To reach the battery of an outdoor robot, someone tips the rear panel out at the top and lifts it off, and they need a place for their fingertips. The panel is a painted 3 mm shell, slightly bowed and leaning about 6°. It has an oval opening of 77 × 17 mm. Measured from the middle of that opening, holes for other controls end 20 mm below, and a fixed stop behind the panel begins just under 20 mm above. Between 51 and 80 mm to the robot's right, a tab of that stop reaches down to 13 mm above. Nothing should stick out far enough to catch clothing, and rain mustn't get in through it. The panel weighs little, so a light pull is enough; 50 a year.

A handle on the outside would catch clothes, so I make a closed cup that sits in the opening. Its oval body is 76 × 24 mm and stands only 2 mm proud at its middle; as the panel's top leans outwards, that is about 0.7 mm along the upper edge and 3.3 mm along the lower. The hollow is 72 × 20 mm at its mouth and 19 mm deep, and a 3 mm floor keeps the rain out.

A hollow that fits the opening of 17 mm has a mouth only 12 mm high. That is too low for a finger to curl, and with walls that run straight back an outward pull rests on friction alone. So the mouth is 20 mm high, and from 7 mm behind the front edge the upper wall is undercut by 5 mm, over a width of 64 mm. The fingertips curl up behind this lip.

The body needs a taller opening for that. I ask the panel's designer for 77 × 25 mm about the same middle, which leaves 7.5 mm of shell above the control holes.

The pull is outwards, so the cup must not rely on glue in the narrow gap round it. A flange behind the panel reaches 6 mm further all round, and pulling presses it against the shell. It is 36 mm high, which still passes between the control holes and the stop. Its front follows the panel's curve and leaves 0.14 mm for the adhesive.

It is printed in resin, sanded and painted, since 50 a year don't pay for a mould.

CAD program (CadQuery, mm):

```python
"""Door pull. The origin is the robot's, with x to its right, y forward and z up; the middle of the panel's opening is at about (0, -586, 270)."""

import math
import cadquery as cq

# the back of the base: half of its curve at each level, from the side to the middle
HEM_Z, HEM = 65, [(311.58, -521.42), (189, -564), (0, -564)]  # under the hem
SHOULDER_Z, SHOULDER = 440, [(337.48, -554.97), (202, -604), (0, -604)]  # shoulder
WALL = 3  # formed shells
PANEL_BOND = 0.14
LAP = 6  # of the flange behind the panel
PULL, PULL_Z = (76, 24), 270  # the panel's opening must grow to 77 x 25 for it
GRIP = (64, 15, 6)  # the undercut for the fingertips, which reaches 5 above the mouth: width, height, corner radius

slope = (SHOULDER[-1][1] - HEM[-1][1]) / (SHOULDER_Z - HEM_Z)
face_y = HEM[-1][1] + slope * (PULL_Z - HEM_Z)
inset = (WALL + PANEL_BOND) * math.hypot(1, slope)


def section(plane, points):
    """The closed outline of the base's back at one level."""
    side, corner, middle = points
    return (
        plane.moveTo(*side)
        .bezier([corner, middle], includeCurrent=True)
        .bezier([(-corner[0], corner[1]), (-side[0], side[1])], includeCurrent=True)
        .close()
    )


def oval(plane, grow=0):
    return plane.slot2D(PULL[0] + 2 * grow, PULL[1] + 2 * grow)


# the room inside the panel and its bond
hem = section(cq.Workplane("XY", origin=(0, 0, HEM_Z)), HEM)
inside = (
    section(hem.workplane(offset=SHOULDER_Z - HEM_Z), SHOULDER)
    .loft(ruled=True)
    .translate((0, inset, 0))
)

face = cq.Workplane("XZ", origin=(0, face_y, PULL_Z))
flange = oval(face.workplane(offset=-20), LAP).extrude(20).intersect(inside)
body = oval(face.workplane(offset=-12)).extrude(14)
mouth = oval(face.workplane(offset=-17), -2).extrude(30)
grip = (
    face.workplane(offset=-17)
    .center(0, GRIP[1] / 2)
    .rect(GRIP[0], GRIP[1])
    .extrude(12)
    .edges("|Y and >Z")
    .fillet(GRIP[2])
)
pull = flange.union(body).cut(mouth).cut(grip)

result = pull
```
